We need the right half of the front wall of a welded gantry beam, 12 a year. A carriage runs along its face. Datum: mid-beam is x = 0 and the middle of the 12 mm horizontal web is z = 0. The half ends at x = 3950. A floor plate closes the beam below, its underside at z = −150. Between it and the web, 10 mm cross plates are welded to the back of the wall, centred at x = 540, 1620, 2700 and 3780.

Fixings on the face:
- two rails, 34 wide, at z = ±120: M8 every 80, x = 60 to 3500
- pins of 8 under the upper rail, z = 99: every 500, x = 490 to 3490
- rack, z = −44: M8 every 250, x = 66 to 3316; 8 mm dowels at x = 191, 1441, 1941 and 3191
- switch cam, z = −70: M6 at x = 2900 and 2980
- buffer, x = 3625 and 3675: M12 at z = −15 and 55, 12 mm dowels at z = 20

Each upper runner block, 112 long, pulls outward with up to 5.8 kN.

Above the web the wall stands free, so the upper rail's pull sets its thickness. The lever is 120 − 6 = 114 mm. If the load spreads over about 340 mm, 5800 x 114 / (340 x 19.5² / 6) = 31 MPa, and the rail moves about 0.06 mm.

I cut the piece by laser from 20 mm S235 plate, 3950 x 300 mm. The height leaves 13 mm of plate outside each rail. After the beam is welded and straightened, grinding takes 0.5 mm off the face and leaves 19.5 mm. Seats finished before welding would not stay flat.

All holes are drilled from the ground face and go right through the wall, which suits tapping and reaming. Two of the lower rail's holes, at x = 540 and 2700, come out against the edge of a cross plate. There the drill must go on to 26 mm, so that the tap can run out. The M8 holes offer 19.5 mm of thread, more than two diameters.

The model, in CadQuery:

```python
"""Right front flange."""

import math
import cadquery as cq

BOTH = (-1, 1)


def grid(wide, high, u=0, v=0):
    """The four corners of a rectangle about (u, v)."""
    return [(u + i * wide / 2, v + k * high / 2) for i in BOTH for k in BOTH]


def row(count, pitch, middle=0):
    return [middle + (k - (count - 1) / 2) * pitch for k in range(count)]


GROUND = 0.5  # what grinding takes off a rail seat once its piece is welded and straightened; the mill is too short for them
BEAM_H = 300
BEAM_HALF = 3950  # welded from flats in two lengths
FLANGE_T = 20
TRACK_X = -60
X_RAIL_L = 3600
X_RAIL_Z = 120
DATUM_PIN = 8
DATUM_PITCH = 500
DATUM_AT_JOINT = 50
BUFFER_X = 3560
BUFFER_T = 80
BUFFER_Z = 20
BUFFER_BOLTS = grid(50, 70, 70)
BUFFER_DOWELS = [(45, 0), (95, 0)]
CAM_Z = -70
ZONE_CAM_X = -1810
ZONE_CAM_SCREWS = row(5, 750)
LIMIT_CAM_X = 2940
LIMIT_CAM_SCREWS = row(2, 80)
RAIL = {35: (34, 29, 80, 8, 17), 30: (28, 26, 80, 8, 14), 20: (20, 17.5, 60, 5, 9)}
MODULE = 3
TOOTH = math.pi * MODULE
RACK_LINE = 26
RACK_SCREW_Z = 10
RACK_SCREW_PITCH = 250
X_RACK_SCREWS = row(28, RACK_SCREW_PITCH)
X_RACK_DOWELS = [k * x for k in BOTH for x in (250, 1500, 2000, 3250)]
X_TEETH = 30
X_PINION_R = MODULE * X_TEETH / 2
HEAD_X = 40
X_DRIVE = (-580, 17)
X_RACK_X = HEAD_X + X_DRIVE[0] + 51 * TOOTH
X_RACK_Z = X_DRIVE[1] - X_PINION_R - RACK_LINE


def rail_holes(size, length):
    return row(math.ceil(length / RAIL[size][2]), RAIL[size][2])


UNDER_RAIL = RAIL[35][0] / 2 + DATUM_PIN / 2
DATUM_PINS = ([(TRACK_X + i * X_RAIL_L / 2 + x, X_RAIL_Z - UNDER_RAIL) for i in BOTH for x in row(8, DATUM_PITCH)]
              + [(TRACK_X + i * DATUM_AT_JOINT, -X_RAIL_Z - UNDER_RAIL) for i in BOTH])
TRACK_DOWELS = DATUM_PINS + [(X_RACK_X + x, X_RACK_Z + RACK_SCREW_Z) for x in X_RACK_DOWELS]


def at_buffer(side, points):
    return [(TRACK_X + side * (BUFFER_X + BUFFER_T + x), BUFFER_Z + z) for x, z in points]


side = 1


def own(points):
    return [(x, z) for x, z in points if side * x > 0]


rails = [(TRACK_X + i * X_RAIL_L / 2 + x, k * X_RAIL_Z) for i in BOTH for k in BOTH for x in rail_holes(35, X_RAIL_L)]
rack = [(X_RACK_X + x, X_RACK_Z + RACK_SCREW_Z) for x in X_RACK_SCREWS]
cams = [(ZONE_CAM_X + x, CAM_Z) for x in ZONE_CAM_SCREWS] + [(LIMIT_CAM_X + x, CAM_Z) for x in LIMIT_CAM_SCREWS]

result = (
    cq.Workplane("XZ", origin=(0, GROUND, 0))
    .moveTo(side * BEAM_HALF / 2, 0)
    .rect(BEAM_HALF, BEAM_H)
    .extrude(-(FLANGE_T - GROUND))
    .pushPoints(own(rails + rack + TRACK_DOWELS))
    .circle(8 / 2)
    .cutBlind(-FLANGE_T)
    .pushPoints(own(cams))
    .circle(6 / 2)
    .cutBlind(-FLANGE_T)
    .pushPoints(own(at_buffer(side, BUFFER_BOLTS + BUFFER_DOWELS)))
    .circle(12 / 2)
    .cutBlind(-FLANGE_T)
)
```
